Two round leads, each 5 mm thick and lying one above the other at 5 mm centres, leave a plastic cover through a window. Design the soft piece that closes the opening round them and keeps the leads off its edges.

Coordinates: x = 0 is the cover's rim, against a metal housing; z = 0 lies midway between the leads. The cover's side wall is at y = 47.5 and runs back to x = 10.5. From there a bevel leads to x = 16.5, y = 36.9, where the flat back begins. Walls are 1.6 mm thick. The window is in the bevel, centred at y = 41, and measures 7.2 mm across y and 12 mm in z. A notch 5.4 mm high at the rim, widening slightly, joins it to the rim and must be closed too.

It is fitted by hand from outside and must stay put without adhesive. The leads are threaded before their connector goes on. Nothing may stand more than 3 mm outside the cover. 3,000 a year.

The piece must grip, seal and snap in by hand, so it is moulded in TPE, soft enough for its barbs to strip out of the mould.

A plug fills the 7.2 × 12 mm window. Behind the wall it carries barbs 0.6 mm high above and below, set 0.2 mm beyond the wall's thickness so that they can spring out.

Outside, a flange 2.2 mm thick follows the bevel. It is 15 mm high at the back, which overlaps the window by 1.5 mm above and below. A 2 mm leg continues along the cover's side and closes the notch; it ends 0.3 mm short of the housing, so it does not hold the cover off its seat.

Each lead has a round hole, 4.6 to 4.7 mm wide for a 5 mm lead, and the squeeze of 0.3 to 0.4 mm holds it. One straight-sided slot for both would not close the opening: between the round leads and each side a three-cornered hole would stay open, about 3 mm high at the side and 2.3 mm deep, some 2 mm² each. So the two holes lie at 5 mm centres, joined only by a slit 1 to 1.1 mm wide, and a ridge on each side fills the hollow between the leads. Where the ridges end, leads that touch are only about 0.1 mm apart. The flange's sides lean 3 degrees where the mould's halves shut on each other.

The part in CadQuery (millimetres):

```python
"""Grommet."""

import math
import cadquery as cq

SHUT_OFF = 3
FAR = 47.5
COVER_L = 16.5
COVER_WALL = 1.6
COVER_BEVEL = 10.5
FAR_BEVEL_Y = 36.9
LEAD_D = 5
LEAD_Y = 41
WINDOW = (7.2, 12)
GROMMET_T, GROMMET_H, GROMMET_END_Y, BARB = 2.2, 15, 30, 0.6
GROMMET_X, LEAD_GRIP = 0.3, 0.5  # where its leg ends
LEAD_SLIT = 0.9  # joins the leads' two holes


def prism(points, reach):
    """A prism through (x, y) corners, reaching as far up as down; a third number rounds that corner."""
    body = cq.Workplane("XY").polyline([p[:2] for p in points]).close().extrude(reach, both=True)
    for x, y, radius in (p for p in points if len(p) == 3):
        body = body.edges("|Z").edges(cq.selectors.NearestToPointSelector((x, y, 0))).fillet(radius)
    return body


def mirrored(half):
    """The whole outline from its half at positive u."""
    return half + [(-p[0], *p[1:]) for p in reversed(half)]


def skin(y, out=0):
    """A point of the pulley cover's far bevel, or so far outside it."""
    slope = (COVER_L - COVER_BEVEL) / (FAR - FAR_BEVEL_Y)
    return COVER_L - slope * (y - FAR_BEVEL_Y) + out * math.hypot(1, slope), y


def grommet_seat():
    return [(GROMMET_X, FAR), skin(FAR - 0.12), skin(FAR_BEVEL_Y), (COVER_L, GROMMET_END_Y)]


def grommet_sides():
    """All that lies between the grommet's two leaning sides."""
    back = COVER_L + GROMMET_T
    half = [(GROMMET_H / 2 + back * math.tan(math.radians(SHUT_OFF)), 0), (GROMMET_H / 2, back)]
    return cq.Workplane("ZX").polyline(mirrored(half)).close().extrude(2 * FAR, both=True)


inner, outer, nose = LEAD_Y - WINDOW[0] / 2, LEAD_Y + WINDOW[0] / 2, -COVER_WALL - 1.6
flange = [
    *grommet_seat(),
    (COVER_L + GROMMET_T, GROMMET_END_Y + 0.6, 0.8),
    (COVER_L + GROMMET_T, FAR_BEVEL_Y + 0.6, 2),
    (*skin(FAR + 1.7, GROMMET_T), 2),
    (GROMMET_X, FAR + 2),
]
plug = [skin(inner, 0.5), skin(outer, 0.5), skin(outer, nose), skin(inner, nose)]
barbs = [
    skin(inner + 1, -COVER_WALL - 0.2),
    skin(outer - 1, -COVER_WALL - 0.2),
    skin(outer - 1, nose + 0.3),
    skin(inner + 1, nose + 0.3),
]

# in the pulley cover's frame, about the leads' height
grommet = (
    prism(flange, GROMMET_H)
    .intersect(grommet_sides())
    .union(prism(plug, WINDOW[1] / 2))
    .union(prism(barbs, WINDOW[1] / 2 + BARB))
)

slit = (
    cq.Workplane("YZ", origin=(COVER_BEVEL - 5, LEAD_Y, 0))
    .rect(LEAD_SLIT, LEAD_D)
    .extrude(COVER_L, taper=-0.5)
)
grommet = grommet.cut(slit)

hole = (LEAD_D - LEAD_GRIP) / 2
for z in (-LEAD_D / 2, LEAD_D / 2):  # the ridges left between the holes fill the hollows between the leads
    lead = cq.Solid.makeCone(
        hole,
        hole + COVER_L * math.tan(math.radians(0.5)),
        COVER_L,
        pnt=cq.Vector(COVER_BEVEL - 5, LEAD_Y, z),
        dir=cq.Vector(1, 0, 0),
    )
    grommet = grommet.cut(cq.Workplane(obj=lead))

result = grommet
```
